First base block of a gas stick for pure nitrogen. It takes gas from the supply tube, sends it up to a hand valve and passes the returning gas to the next block.

Datum: centre of the top face, x towards the outlet.
- Valve above: 28.6 mm square, four M4 screws on a 21.8 mm square, 4.6 mm ports at x = 0 and x = 7.75.
- Supply tube: 6.35 mm outside, 4.6 mm bore, ending at x = -21, axis 5.7 mm down.
- Next block: meets this one at x = 14.5, gas port 5.7 mm down.
- Each port joint, up and sideways, has a metal ring 7.2 mm across and 1.6 mm high, to be squeezed to 1.2 mm. The neighbour's recess takes 0.6 mm.
- Two M3 tie rods enter 6.5 mm from the next block, at y = ±6.3, 6.35 mm down, pulling 1.7 kN each.
- Brackets meet the underside, 12.7 mm down, with M4 screws in line with the valve's.
- Gas at 10.3 bar; no rubber, no pockets of dirt.
- 1,000 a year.

The gas must go through the valve, so the two horizontal passages must not meet. I drill them 4.5 mm wide from opposite ends. Each stops under its own vertical port, with about 3 mm of steel between the two ports.

The block is milled from wrought 316L bar, 29 × 28.6 × 12.7 mm, and electropolished. A stub of the tube's own 6.35 mm diameter stands 6.5 mm out of the left face, so the supply tube meets a wall like its own and can be butt-welded.

Each port joint has a flat recess 7.4 mm wide and 0.6 mm deep. With the neighbour's recess that leaves the ring its 1.2 mm. The four M4 threads run right through and serve the valve from above and the brackets from below. The M3 threads are 8 mm deep for rods that enter 6.5 mm. They pass the M4 holes with 1.1 mm of steel between.

The model, in build123d:

```python
"""Inlet block. z = 0 is the underside, 12.7 mm below the brief's datum; x and y are the brief's."""

from collections import namedtuple
from math import radians, tan
from build123d import *

Drilled = namedtuple("Drilled", "at way d depth kind", defaults=["drill"])  # drill, flat, land (milled) or tap
DOWN = (0, 0, -1)
LEFT = (-1, 0, 0)
RIGHT = (1, 0, 0)
ON_FLOOR = (Align.CENTER, Align.CENTER, Align.MIN)
COARSE = {2: 0.4, 3: 0.5, 4: 0.7}
DRILL_POINT, TAP_RUNOUT = 140, 3  # degrees; pitches drilled beyond a thread
EDGE = 0.3
PITCH = 29
WIDTH = 28.6
BOLT_SQUARE = 21.8
PORT_STEP, PORT_D, RUN_D, TUBE_D = 7.75, 4.6, 4.5, 6.35
LAND_D = 7.4
LAND_DEPTH = 0.6
SIDES = (-BOLT_SQUARE / 2, BOLT_SQUARE / 2)  # each bolt hole holds an M4 socket screw
CORNERS = [(x, y) for x in SIDES for y in SIDES]
BLOCK_H = 12.7
RUN_Z = 7
INLET_STUB = 6.5
TIE_Y = 6.3
TIE_Z = BLOCK_H / 2
TIE_TAP = 8


def port(at, way, depth, d=PORT_D, land=LAND_D):
    """A gas passage with the counterbore of its C-seal."""
    return [Drilled(at, way, d, depth), Drilled(at, way, land, LAND_DEPTH, "land")]


def top_ports(*xs):
    return [h for x in xs for h in port((x, 0, BLOCK_H), DOWN, BLOCK_H - RUN_Z + PORT_D / 2)]


def ties(x, way, *size):
    return [Drilled((x, y, TIE_Z), way, *size) for y in (-TIE_Y, TIE_Y)]


BLOCK_TAPS = [Drilled((x, y, BLOCK_H), DOWN, 4, BLOCK_H, "tap") for x, y in CORNERS]
BLOCK_OUT = BLOCK_TAPS + top_ports(PORT_STEP) + port((PITCH / 2, 0, RUN_Z), LEFT, PITCH / 2 - PORT_STEP, RUN_D)
INLET_BLOCK_HOLES = BLOCK_OUT + top_ports(0) + ties(PITCH / 2, LEFT, 3, TIE_TAP, "tap") + [
    Drilled((-PITCH / 2 - INLET_STUB, 0, RUN_Z), RIGHT, RUN_D, PITCH / 2 + INLET_STUB)]


def steps(*rows, start=0, mode=Mode.ADD):
    """Diameters along z, each given with the height at which it ends."""
    for d, end in rows:
        with Locations((0, 0, start)):
            Cylinder(d / 2, end - start, align=ON_FLOOR, mode=mode)
        start = end


def slab(x, y, z, mode=Mode.ADD):
    """A box between two values on each axis."""
    with Locations((min(x), min(y), min(z))):
        Box(*(max(v) - min(v) for v in (x, y, z)), align=Align.MIN, mode=mode)


def both(size):
    return -size / 2, size / 2


def drill(holes):
    for at, way, d, depth, kind in holes:
        outline = [(0, 0), (d / 2, 0), (d / 2, depth)]
        if kind == "tap":
            d, depth = d - COARSE[d], depth + TAP_RUNOUT * COARSE[d]
            outline += [(d / 2, outline[-1][1]), (d / 2, depth)]
        point = d / 2 / tan(radians(DRILL_POINT / 2)) if kind in ("drill", "tap") else 0
        across = Plane(at, z_dir=way).x_dir
        with BuildSketch(Plane(at, across, across.cross(Vector(way)))) as half:
            Polygon(*outline, (0, depth + point), align=None)
        revolve(half.sketch, Axis(at, way), mode=Mode.SUBTRACT)


x = both(PITCH)
holes = INLET_BLOCK_HOLES
stub = INLET_STUB

with BuildPart() as p:
    slab(x, both(WIDTH), (0, BLOCK_H))
    chamfer(p.edges().filter_by(Axis.Z), EDGE)
    if stub:
        with Locations(Plane((x[0], 0, RUN_Z), z_dir=LEFT)):
            steps((TUBE_D, stub))
    drill(holes)

result = p.part
```
